- Job: join two shafts end to end where a robot's wrist bolts to its forearm, so that they part when the wrist is taken off.
- Datum: the shoulder of the first shaft, in mm.
- First shaft: spline from 11 to 29. Second shaft: spline from 33 to 53, shoulder at 63.
- Both splines have 19 teeth of module 0.8, 16.8 across the tips.
- Cold and tolerances move the shafts toward each other by up to 1.4 in all; nothing may jam.
- For its first 8 mm the joint lies inside a turning tube with a bore of 26.
- Torque 42 N m at peak, both ways, at 2,750 rpm; greased.
- 1,000 a year.

Both shafts carry the same spline, so the simplest joint is a sleeve with one spline broached right through. It slides on from either end and needs no screws, and the wrist pulls off it.

The 26 mm bore round it limits the outside. Bright bar of 24 mm fits with 1 mm to spare all round and needs no turning on its diameter. Over the tooth tips 3.5 mm of wall is left; at 42 N m that wall sees 21 MPa in torsion.

The sleeve is 61 mm long, 1 mm short of each shoulder. That gives 2 mm of float against the 1.4 needed. It covers all 18 mm of the first spline and 20 of the second. With the load shared by all teeth, the shorter one bears about 12 MPa on its flanks.

I choose 42CrMo4, a tempered steel that resists wear as the splines slide a little under load.

The model, in build123d:

```python
"""Flange coupling. z counts from the wrist's centre; the first shaft's shoulder lies at z = -229."""

import math
from dataclasses import dataclass
from build123d import *

FOREARM_LENGTH = 1252
EDGE_BREAK = 0.5
FRONT = (1, 0, 0)
FAR = (0, 1, 0)
UP = (0, 0, 1)


def facing(at, out, turn=0):
    """The plane through at that looks along out, turned about it."""
    across = FAR if out[0] else FRONT
    return Plane(Plane(at, x_dir=across, z_dir=out).location * Rot(0, 0, turn))


def level(z):
    return facing((0, 0, z), UP)


def polar(r, angle):
    return r * math.cos(math.radians(angle)), r * math.sin(math.radians(angle))


def oblong(x0, y0, x1, y1, r=0):
    return (x0, y0, r), (x1, y0, r), (x1, y1, r), (x0, y1, r)


def outline(plane, corners):
    """The sketch through corners (u, v) or (u, v, radius)."""
    points = [c[:2] for c in corners]
    if sum(a[0] * b[1] - a[1] * b[0] for a, b in zip(points, points[1:] + points[:1])) < 0:
        points.reverse()
    with BuildSketch(plane) as sketch:
        Polygon(*points, align=None)
        for u, v, *radius in corners:
            if radius and radius[0]:
                fillet(sketch.vertices().sort_by_distance((u, v, 0))[0], radius[0])
    return sketch.sketch


def revolved(plane, corners, mode=Mode.ADD):
    """Revolves the half section (r, z) or (r, z, radius) about the plane's normal."""
    section = Plane(plane.origin, x_dir=plane.x_dir, z_dir=-plane.y_dir)
    return revolve(outline(section, corners), Axis(plane.origin, plane.z_dir), mode=mode)


def steps(start, *lands, bore=False):
    """The contour (r, z) of lands (diameter, z where it ends), with its sharp edges broken."""
    sign, contour = -1 if bore else 1, []
    for k, (d, end) in enumerate(lands):
        r = d / 2
        proud = [d > 14 and (not 0 <= n < len(lands) or sign * (d - lands[n][0]) > 2 * EDGE_BREAK) for n in (k - 1, k + 1)]
        contour += [(r - sign * EDGE_BREAK, start), (r, start + EDGE_BREAK)] if proud[0] else [(r, start)]
        contour += [(r, end - EDGE_BREAK), (r - sign * EDGE_BREAK, end)] if proud[1] else [(r, end)]
        start = end
    return contour


def bores(start, *lands):
    return steps(start, *lands, bore=True)


@dataclass(frozen=True)
class Turned:
    """A piece turned about z. grooves lie outside and recesses inside: (diameter, from, to). fillets round shoulders of the outside: (r, z, radius)."""
    outside: list
    inside: list = None
    grooves: tuple = ()
    recesses: tuple = ()
    fillets: tuple = ()

    @property
    def span(self):
        return self.outside[0][1], self.outside[-1][1]


def turn(blank):
    inside = blank.inside or [(0, blank.outside[0][1]), (0, blank.outside[-1][1])]
    rounded = {corner[:2]: corner for corner in blank.fillets}
    revolved(Plane.XY, [rounded.get(corner, corner) for corner in blank.outside] + inside[::-1])
    largest = max(r for r, _ in blank.outside)
    for d, z0, z1 in blank.grooves:
        revolved(Plane.XY, oblong(d / 2, z0, largest + 1, z1), Mode.SUBTRACT)
    for d, z0, z1 in blank.recesses:
        revolved(Plane.XY, oblong(0, z0, d / 2, z1), Mode.SUBTRACT)


def half_gap(module, count, r, backlash):
    """Half the angle of a tooth gap at radius r, in radians."""
    pressure = math.radians(20)
    slope = math.acos(min(module * count / 2 * math.cos(pressure) / r, 1))
    return (math.pi / 2 + backlash / module) / count + math.tan(slope) - slope - math.tan(pressure) + pressure


def spline_bore(module, count, play=0.04):
    """The corners of the broached hole that takes a shaft with these teeth."""
    radii = [module * (count / 2 + k) for k in (-0.75, -0.2, 0.4, 1.12)]
    half = [(r, 180 / count - math.degrees(half_gap(module, count, r, -play * module))) for r in radii]
    return [polar(r, 360 * (k + 0.5) / count + a) for k in range(count) for r, a in [(r, -a) for r, a in half] + half[::-1]]


FLANGE_SPLINE = (0.8, 19)
END_FLOAT = 1  # at each end of the sleeve; tolerances and cold take 1.4 of the 2 at most
FLANGE_MUFF = (1023 - FOREARM_LENGTH + END_FLOAT, -166 - END_FLOAT)
FLANGE_COUPLING = Turned(steps(FLANGE_MUFF[0], (24, FLANGE_MUFF[1])), bores(FLANGE_MUFF[0], (14.1, FLANGE_MUFF[1])))


def cut_spline_bore(spline, start, end, play=0.04):
    extrude(outline(level(start), spline_bore(*spline, play)), end - start, mode=Mode.SUBTRACT)


blank = FLANGE_COUPLING
spline = FLANGE_SPLINE

with BuildPart() as sleeve:
    turn(blank)
    cut_spline_bore(spline, *blank.span)

result = sleeve.part
```
